This sheet closes PCR plate wells from under a loose metal lid, for at least 40 runs. 20,000 a year.

Measured from the plate's centre:
- Footprint ±63.88 x ±42.74 mm. Stay inside it with the lid 1 mm off centre.
- Outer edges of the well rims at ±52.75 x ±34.75 mm (96 wells) or ±53.75 x ±35.75 mm (384 wells). One rim may lie 0.1 mm low.
- Above: smooth metal the size of the footprint, without holes or hooks. The sheet must hang on it, yet come off by hand.

A throwaway 0.1 mm film covers the lid side until fitting.

Clamp: 300 N on 96 wells, 550 N on 384, of which hot gas in the wells takes up to 267 N and 339 N. Platen up to 110 °C, storage at -20 °C. Wiped with 10% bleach and ethanol. At most 3 mm thick and 13 g.

Hot gas leaves as little as 33 N of the clamp on the rims of 96 wells, so the sheet must follow a low rim with little force. I take closed-cell silicone sponge, 2 mm thick: 0.1 mm is then only 5% of its thickness. Its closed skin faces the wells and bears the wiping.

With no hooks on the lid, the sheet is stuck on. A 0.1 mm back, polyester film with silicone adhesive on both faces, holds it and stops the sponge stretching when it is peeled off. Total: 2.1 mm, about 10.5 g.

The 123 x 81 mm outline passes the outermost rims by at least 4.75 mm and stays 2.24 mm or more inside the footprint, which leaves 1.2 mm beyond the 1 mm offset. The corners have 4.5 mm chamfers, eased to R1 for the bends of a steel rule. One die stroke cuts the laminated stock, which suits a flat part at this volume.

CAD program (OpenSCAD, mm):

```openscad
// Sealing sheet. The sponge's matt, low-tack skin closes the wells; its adhesive back sticks under the metal plate lid.
// Drawn upside down from its place in use: the adhesive back is at Z = 0, the skin on top.

$fn = 96;

LENGTH = 123;
WIDTH = 81;
CHAMFER = 4.5;
RULE_R = 1; // bend of the cutting rule at each end of a chamfer
SPONGE_T = 2; // closed cells, 0.47 g/cm3, 75 kPa at 25% squeeze
BACKING_T = 0.1; // 0.05 polyester carrier with 0.025 of silicone adhesive on each face, good to 150 C
SHEET_T = SPONGE_T + BACKING_T;

module outline() {
    offset(r = RULE_R)
        offset(delta = -RULE_R)
            hull() {
                square([LENGTH, WIDTH - 2 * CHAMFER], center = true);
                square([LENGTH - 2 * CHAMFER, WIDTH], center = true);
            }
}

linear_extrude(height = SHEET_T)
    outline();
```
